- End cover of a brake motor: centres the rotor's rear bearing, carries the brake and passes the wiring.
- Datum: the frame's end face and the rotor axis, z toward the brake, angles from the x axis.
- Frame bore 95 mm, 4.5 deep; three M5 tie screws on a 109 circle from 90°, heads at z 15.5.
- Bearing 35 × 11 at z 8.5, with a spring washer in a 2 mm gap behind it. Shaft 15 mm.
- Brake 84 mm across at z 26.5, 4 N m. M4 screws on a 72 circle: 30°, 150°, 270°, 120°, 300°. Earth screw M4 at 0°, from inside.
- Cap: 91 mm pilot, z 24 to 26.5; M5 on a 106 circle at 60°, 120°, 240°, 300°.
- Snap-in sockets for a 4.5 mm panel, radius 37.5: 16 × 10 at 90°, 7 × 10 at 210°.
- 3,000 a year.

So many screw places on one thin cover call for a casting, and 3,000 a year pays for a die. I use A380 with a floor 4.5 mm thick, which is also the panel the sockets snap into. With its draft the outer wall grows from 4.6 mm at the frame to 5 mm at the floor.

The floor alone would give an M4 screw 4.5 mm of thread. Six bosses stand 12.5 mm inward from it, five for the brake and one for the earth screw, each tied to the bearing hub and the outer wall by a 3 mm rib. The hub is 43 mm across, leaving 4 mm round the bearing. Cast solid, it would be a lump 20.5 mm thick that would shrink and leave pores just where the bearing sits. So the die cores it, 33 mm across at the mouth and 14.5 mm deep. That makes the hub's cast wall 5 to 6 mm thick, and leaves 1 mm to turn at the mouth and at the seat's floor.

Lugs outside the barrel take the tie and cap screws, so the inside stays free for leads. They run along the die's pull, with 1° of draft outside and 2° on the cores. A cast surface can't centre a rotor, so spigot, pilot and bearing seat are turned. The socket windows are milled 0.1 mm clear all round.

The model, in CadQuery:

```python
"""Rear shield."""

from math import atan2, cos, degrees, radians, sin, sqrt, tan
import cadquery as cq

SPIGOT_PLAY = 0.04
LEAD_IN = 0.5
CLEARANCE = {4: 4.5, 5: 5.5, 6: 6.6, 8: 9}
PITCH = {4: 0.7, 5: 0.8, 6: 1, 7: 0.75, 8: 1.25, 12: 1.5}
TAP_RUN_OUT = 3  # pitches of drilled hole under a thread
BEARINGS = {"6201": (12, 32, 10), "6202": (15, 35, 11), "6203": (17, 40, 12), "6205": (25, 52, 15)}
ROTOR_REAR = BEARINGS["6202"]
NECK_AT = 48.5
SPIGOT_D = 95
FLOOR_RELIEF = 0.5
FRONT_SHIELD_L = 27.5
FRAME_L = 171.5
TIE_CIRCLE = 109
TIE_ANGLE = 90
REAR_SHIELD_L, REAR_SHIELD_D, LUG_R, TIE_LUG_L = 24, 99, 5, 15.5
CAP_CIRCLE = 106
CAP_ANGLES = (60, 120, 240, 300)
CAP_THREAD = 13.5
DIE_DRAFT, CORE_DRAFT = 1, 2
SHIELD_WALL, SHIELD_BORE, REGISTER_L, SHIELD_RIB = 4.5, 90, 4, 3
PILOT_D, PILOT_L, REAR_HUB_D, REAR_HUB_Z, TAIL_HOLE_D, WAVE_GAP = 91, 2.5, 43, 6, 18, 2
SHIELD_BOSS_D, SHIELD_BOSS_L, BRAKE_THREAD = 8, 12.5, 12.5
EARTH_ANGLE = 0
EARTH_THREAD = 9
FRAME_AT = NECK_AT + FRONT_SHIELD_L
REAR_SHIELD_AT = FRAME_AT + FRAME_L
CAP_AT = REAR_SHIELD_AT + REAR_SHIELD_L
BRAKE_AT = CAP_AT + PILOT_L
WAVE_AT = BRAKE_AT - SHIELD_WALL - FLOOR_RELIEF - WAVE_GAP
BRAKE_CIRCLE = 72
BRAKE_ANGLE = 30
PLATE_ANGLE = 120
MOTOR_JACK, BRAKE_JACK = (90, 4, 21), (210, 1, 12)
JACKS = (MOTOR_JACK, BRAKE_JACK)
JACK_R = 37.5
JACK_PITCH = 3
JACK_H = 10
JACK_CORNER = 3.1
JACK_PLAY = 0.1


def polar(r, angle):
    return (r * cos(radians(angle)), r * sin(radians(angle)))


def around(circle, first, count):
    return [polar(circle / 2, first + 360 * k / count) for k in range(count)]


def lean(height, angle):
    return height * tan(radians(angle))


TIE_SCREWS = around(TIE_CIRCLE, TIE_ANGLE, 3)
CAP_SCREWS = [polar(CAP_CIRCLE / 2, angle) for angle in CAP_ANGLES]
BRAKE_SCREWS = around(BRAKE_CIRCLE, BRAKE_ANGLE, 3)
PLATE_SCREWS = around(BRAKE_CIRCLE, PLATE_ANGLE, 2)
EARTH_SCREW = polar(BRAKE_CIRCLE / 2, EARTH_ANGLE)


def turned(points):
    """Half a section through (radius, z) points, revolved about z."""
    return cq.Workplane("XZ").polyline(points).close().revolve(360, (0, 0, 0), (0, 1, 0))


def bore_tool(steps, lead_in=LEAD_IN):
    """What a stepped bore removes. steps: (diameter, depth) from its mouth at z = 0, upward; the mouth has a lead-in."""
    mouth = steps[0][0] / 2 + lead_in
    points, start = [(0, -1), (mouth + 1, -1)], lead_in
    for d, depth in steps:
        points += [(d / 2, start), (d / 2, depth)]
        start = depth
    return turned([*points, (0, start)])


def drilled_depth(size, thread):
    return thread + TAP_RUN_OUT * PITCH[size]


def drill_point(d):
    return d / 2 * tan(radians(20))


def tapped_tool(size, thread):
    """What a blind tapped hole removes, from its mouth at z = 0 downward."""
    core, depth = size - PITCH[size], drilled_depth(size, thread)
    return turned([
        (0, 1),
        (size / 2, 1),
        (size / 2, -thread),
        (core / 2, -thread),
        (core / 2, -depth),
        (0, -depth - drill_point(core)),
    ])


MALE_R = (SPIGOT_D - SPIGOT_PLAY) / 2
REAR_FACE_Z = REAR_SHIELD_L + PILOT_L
REAR_FLOOR_Z = REAR_FACE_Z - SHIELD_WALL
REAR_SEAT_DEPTH = WAVE_AT + WAVE_GAP - REAR_SHIELD_AT - REAR_HUB_Z
REAR_BEARING_BORE = [(ROTOR_REAR[1], REAR_SEAT_DEPTH), (ROTOR_REAR[1] - 9, REAR_SEAT_DEPTH + FLOOR_RELIEF), (TAIL_HOLE_D, REAR_FACE_Z)]


def lugged(d, circle, angles, blend=2):
    """A barrel's outline with round-nosed lugs blended into it."""
    r = d / 2
    root = sqrt((r + blend) ** 2 - (LUG_R + blend) ** 2)  # where the blend meets the lug's flank
    spread = degrees(atan2(LUG_R + blend, root))  # where it meets the barrel

    def on_lug(x, y, angle):
        c, s = cos(radians(angle)), sin(radians(angle))
        return (x * c - y * s, x * s + y * c)

    outline = cq.Workplane("XY").moveTo(*polar(r, angles[-1] + spread))
    last = angles[-1] - 360
    for angle in angles:
        outline = (
            outline.threePointArc(polar(r, (last + angle) / 2), polar(r, angle - spread))
            .tangentArcPoint(on_lug(root, -LUG_R, angle), relative=False)
            .lineTo(*on_lug(circle / 2, -LUG_R, angle))
            .threePointArc(polar(circle / 2 + LUG_R, angle), on_lug(circle / 2, LUG_R, angle))
            .lineTo(*on_lug(root, LUG_R, angle))
            .tangentArcPoint(polar(r, angle + spread), relative=False)
        )
        last = angle
    return outline.close()


def jack_width(jack):
    return JACK_H + (jack[1] - 2) * JACK_PITCH


def jack_tool(jack, grow):
    """The opening for a jack through the shield's wall."""
    return (
        cq.Workplane("XY")
        .box(jack_width(jack) + 2 * grow, JACK_H + 2 * grow, SHIELD_WALL, centered=(True, True, False))
        .edges("|Z")
        .fillet(JACK_CORNER + grow)
        .translate((0, JACK_R, REAR_FLOOR_Z))
        .rotate((0, 0, 0), (0, 0, 1), jack[0] - 90)
    )


def rear_shield_casting():
    """The rear shield before it is bored and drilled, its spigot and pilot chamfered."""
    r, hub = SHIELD_BORE / 2, REAR_HUB_D / 2
    tie_angles = [TIE_ANGLE + 120 * k for k in range(3)]
    barrel = lugged(REAR_SHIELD_D, CAP_CIRCLE, CAP_ANGLES).extrude(REAR_SHIELD_L, taper=DIE_DRAFT)
    tie_lugs = lugged(REAR_SHIELD_D, TIE_CIRCLE, tie_angles).extrude(TIE_LUG_L, taper=DIE_DRAFT)
    spigot = cq.Workplane("XY").circle(MALE_R).extrude(-REGISTER_L).faces("<Z").edges().chamfer(LEAD_IN)
    pilot = (
        cq.Workplane("XY", origin=(0, 0, REAR_SHIELD_L))
        .circle(PILOT_D / 2)
        .extrude(PILOT_L)
        .faces(">Z")
        .edges()
        .chamfer(LEAD_IN)
    )
    room = turned([
        (0, -REGISTER_L - 1),
        (0, REAR_HUB_Z),
        (hub, REAR_HUB_Z),
        (hub + lean(REAR_FLOOR_Z - REAR_HUB_Z, CORE_DRAFT), REAR_FLOOR_Z),
        (r - lean(REAR_FLOOR_Z + REGISTER_L, CORE_DRAFT), REAR_FLOOR_Z),
        (r, -REGISTER_L),
        (r, -REGISTER_L - 1),
    ])
    room = room.faces(">Z").edges().fillet(1)
    casting = barrel.union(tie_lugs).union(spigot).union(pilot).cut(room)

    boss = (
        cq.Workplane("XY", origin=(BRAKE_CIRCLE / 2, 0, REAR_FLOOR_Z + 1))
        .circle((SHIELD_BOSS_D + 0.8) / 2)
        .extrude(-(SHIELD_BOSS_L + 1), taper=CORE_DRAFT)
    )
    rib = (
        cq.Workplane("XY", origin=((r + hub) / 2, 0, REAR_FLOOR_Z + 1))
        .placeSketch(cq.Sketch().rect(r - hub + 4, SHIELD_RIB + 0.6).vertices().fillet(1))
        .extrude(-(SHIELD_BOSS_L - 1), taper=CORE_DRAFT)
    )
    for x, y in (*BRAKE_SCREWS, *PLATE_SCREWS, EARTH_SCREW):
        angle = degrees(atan2(y, x))
        casting = casting.union(boss.rotate((0, 0, 0), (0, 0, 1), angle))
        casting = casting.union(rib.rotate((0, 0, 0), (0, 0, 1), angle))
    return casting


shield = rear_shield_casting()
shield = shield.cut(bore_tool(REAR_BEARING_BORE).translate((0, 0, REAR_HUB_Z)))
shield = shield.cut(
    cq.Workplane("XY").pushPoints(TIE_SCREWS).circle(CLEARANCE[5] / 2).extrude(REAR_SHIELD_L, both=True)
)
for x, y in CAP_SCREWS:
    shield = shield.cut(tapped_tool(5, CAP_THREAD).translate((x, y, REAR_SHIELD_L)))
for x, y in (*BRAKE_SCREWS, *PLATE_SCREWS):
    shield = shield.cut(tapped_tool(4, BRAKE_THREAD).translate((x, y, REAR_FACE_Z)))
shield = (
    shield.faces(">Z")
    .workplane(origin=(0, 0, REAR_FACE_Z))
    .pushPoints([EARTH_SCREW])
    .cboreHole(4, CLEARANCE[4], SHIELD_WALL + SHIELD_BOSS_L - EARTH_THREAD)
)
for jack in JACKS:
    shield = shield.cut(jack_tool(jack, JACK_PLAY))

result = shield
```
